- Leads waste resist and solvent from a bowl's floor into a plastic drain neck. The bowl lifts out for washing, so the joint must slip apart upward.
- Datum: the floor of the neck's socket, z = 0, axis vertical.
- Neck: socket 46 mm bore, mouth at z = 16, with a flared entry. Below it the way narrows to 40 mm.
- Bowl floor: 304 sheet, 1.5 mm thick, sloping 2°. It has a 45.1 mm hole on the axis, where its underside is at z = 29.9. At the hole's downhill edge its upper face is at z = 30.6; from there it falls another 0.3 mm to the bowl's wall, 8 mm further on. The spigot is welded in here.
- Drains by gravity; no load but handling.
- Photoresist and PGMEA at room temperature.
- One per machine, 40 a year.

This is a piece of 304 tube, sawn square, because it is welded to a 304 floor and sees the same liquids. The outside is 45 mm: it fits the floor's hole and leaves 0.5 mm all round in the socket, so the bowl can be lifted straight out. A 1.5 mm wall matches the floor for welding and leaves a 42 mm bore, wider than the neck below, so the spigot is not the narrow place.

The length is 27 mm. With its top at z = 30.7 the tube ends level with the hole's downhill edge, to within 0.1 mm, so it holds back almost nothing. About 0.1 mL stays beyond the hole, against the bowl's wall, where the floor is lowest. Its lower end is then at z = 3.7. That puts 12 mm of tube inside the socket and keeps it off the socket's floor, so the bowl rests on its own seat and not on the drain.

CAD program (CadQuery, mm):

```python
"""Drain spigot. One end is on z = 0; in the machine its lower end stands 3.7 mm above the floor of the neck's socket."""

import cadquery as cq

THIN = 1.5
DRAIN_SPIGOT = 45
DRAIN_SPIGOT_L = 27

d = DRAIN_SPIGOT
bore = DRAIN_SPIGOT - 2 * THIN
length = DRAIN_SPIGOT_L

result = cq.Workplane("XY").circle(d / 2).circle(bore / 2).extrude(length)
```
